- Holds three wrist motors in line with a robot's wrist, and supports two pinions' far ends.
- Datum: the wrist's axis; x 0 at the motor plate's front face. Positions are (y, z).
- Motor plate: two M3 screws at (−14, ±23.25), two 3 mm dowels at (−4, ±23.25).
- Wrist housing: 35.96 mm spigot, from x 34 to 57, the last 10 mm in the forearm's front wall.
- Pinions: 15.2 mm across, axes at (11.95, ±19.89). Their ends run in bushes, 7 mm outside and 6 mm long, from x 34.
- Gears on the axis: 34.4 mm across, from x 16 to 32.
- Forearm: front wall at x 47, M3 screws through it at (−15.5, ±16.5). Room y −21 to 24, z ±28.4, with 6.2 mm corners at the front.
- Tooth force: up to 488 N. Motors: 0.58 kg.
- 2 a year.

Gear centres are only as good as the chain of parts between them. One piece that sits on the wrist's own housing makes that chain short.

A 13 mm wall carries the 36 mm bore for the housing and, from the other face, the two 7 mm bush seats. So the bushes refer straight to the wrist's axis, and each pinion is held at both ends. Between bore and seat 1.7 mm of metal remains.

Two legs reach back 34 mm to the motor plate. They stand at z 19.5 to 27 and stop at y 3, which clears the gears by 2.3 mm and the pinions by 1.3 mm. Dowels place the plate; the screws only hold it.

The last 4 mm of the wall are stepped in to z ±22, to pass the forearm's rounded corners. It is milled from solid 6061-T6 in two set-ups. Bore and bush seats are finished in the same one, from the legs' side, so that turning the part over cannot shift them; the legs stand 39 mm apart and let the boring tool pass.

The part in FreeCAD (millimetres):

```python
"""Gear case. Centred on the wrist's housing, here called the cartridge, it holds the motors in line with the wrist and carries the far ends of their pinions.
The motor plate's front face, x 0 in the brief, lies at x 88 here; y and z are the same."""

import math
import FreeCAD as App
import Part
from FreeCAD import Vector

OUT = Vector(1, 0, 0)
IN = Vector(-1, 0, 0)
SIDES = (-1, 1)
PITCH = {2: 0.4, 2.5: 0.45, 3: 0.5, 4: 0.7, 5: 0.8, 6: 1, 8: 1.25}
LEAD_IN = 0.5
PINION_TEETH = 17
FORE_T = 54
FORE_LID = 6
FORE_FRONT = 145
FINE = 0.8
WRIST_TEETH = 41
MOTOR_PLATE_X = 84
WRIST_MOTOR_ANGLE = 59
CARTRIDGE_X = 122
CARTRIDGE_D = 36


def polar(r, angle):
    return r * math.cos(math.radians(angle)), r * math.sin(math.radians(angle))


def block(x0, x1, y0, y1, z0, z1, r):
    """A box whose edges along x are rounded."""
    box = Part.makeBox(x1 - x0, y1 - y0, z1 - z0, Vector(x0, y0, z0))
    edges = [e for e in box.Edges if abs(e.tangentAt(e.FirstParameter).x) > 0.9]
    return box.makeFillet(r, edges)


def blind_hole(at, along, d, depth, pilot_d, pilot_depth):
    """A hole with the deeper, pointed drilling that comes first."""
    wall = Part.makeCylinder(d / 2, depth, at, along)
    pilot = Part.makeCylinder(pilot_d / 2, pilot_depth, at, along)
    point = Part.makeCone(pilot_d / 2, 0, 0.3 * pilot_d, at + along * pilot_depth, along)
    return wall.multiFuse([pilot, point]).removeSplitter()


def tapped(at, along, size, depth):
    return blind_hole(at, along, size, depth, size - PITCH[size], depth + 2 * PITCH[size])


def reamed(at, along, d, depth):
    return blind_hole(at, along, d, depth, d - 0.2, depth + 1)


FORE_FACE = FORE_T / 2
FORE_SEAM = FORE_LID - FORE_FACE
CASE_SCREWS = [(-15.5, s * 16.5) for s in SIDES]  # under the cartridge's flange
WRIST_CENTRES = FINE * (WRIST_TEETH + PINION_TEETH) / 2
WRIST_MOTOR_AT = [polar(WRIST_CENTRES, WRIST_MOTOR_ANGLE), polar(WRIST_CENTRES, -WRIST_MOTOR_ANGLE)]  # roll, bend
MOTOR_PLATE_T = 4
CASE_X, CASE_Y, CASE_HALF = (MOTOR_PLATE_X + MOTOR_PLATE_T, FORE_FRONT - 10), (FORE_SEAM + 0.5, 23), 27
CASE_STEP, LEG_Y, LEG_Z = (4, 22), 3, 19.5  # step: length, half height
CASE_BUSH, LEG_MIDDLE = (7, 5, 6), (LEG_Z + CASE_HALF) / 2
MOTOR_PLATE_SCREWS = [(-14, s * LEG_MIDDLE) for s in SIDES]
CASE_DOWELS = [reamed(Vector(CASE_X[0], -4, s * LEG_MIDDLE), OUT, 3, 5) for s in SIDES]
CASE_BUSH_SEATS = [reamed(Vector(CARTRIDGE_X, *p), OUT, CASE_BUSH[0], CASE_BUSH[2] + 0.5) for p in WRIST_MOTOR_AT]
CASE_HOLES = [
    *CASE_DOWELS, *CASE_BUSH_SEATS, *[tapped(Vector(CASE_X[0], *p), OUT, 3, 7.5) for p in MOTOR_PLATE_SCREWS],
    *[tapped(Vector(CASE_X[1], *p), IN, 3, 10) for p in CASE_SCREWS],
]

case = block(CARTRIDGE_X, CASE_X[1] - CASE_STEP[0], *CASE_Y, -CASE_HALF, CASE_HALF, 1)
step = block(CASE_X[1] - CASE_STEP[0], CASE_X[1], *CASE_Y, -CASE_STEP[1], CASE_STEP[1], 1)
legs = [block(CASE_X[0], CARTRIDGE_X, CASE_Y[0], LEG_Y, *sorted((s * LEG_Z, s * CASE_HALF)), 1) for s in SIDES]
case = case.multiFuse([step, *legs]).removeSplitter()

# The cartridge's seat, with its lead-in
front = Vector(CASE_X[1], 0, 0)
case = case.cut(Part.makeCylinder(CARTRIDGE_D / 2, CASE_X[1] - CARTRIDGE_X, front, IN))
case = case.cut(Part.makeCone(CARTRIDGE_D / 2 + LEAD_IN, CARTRIDGE_D / 2, LEAD_IN, front, IN))

for hole in CASE_HOLES:
    case = case.cut(hole)

result = case.removeSplitter()
Part.show(result)
```
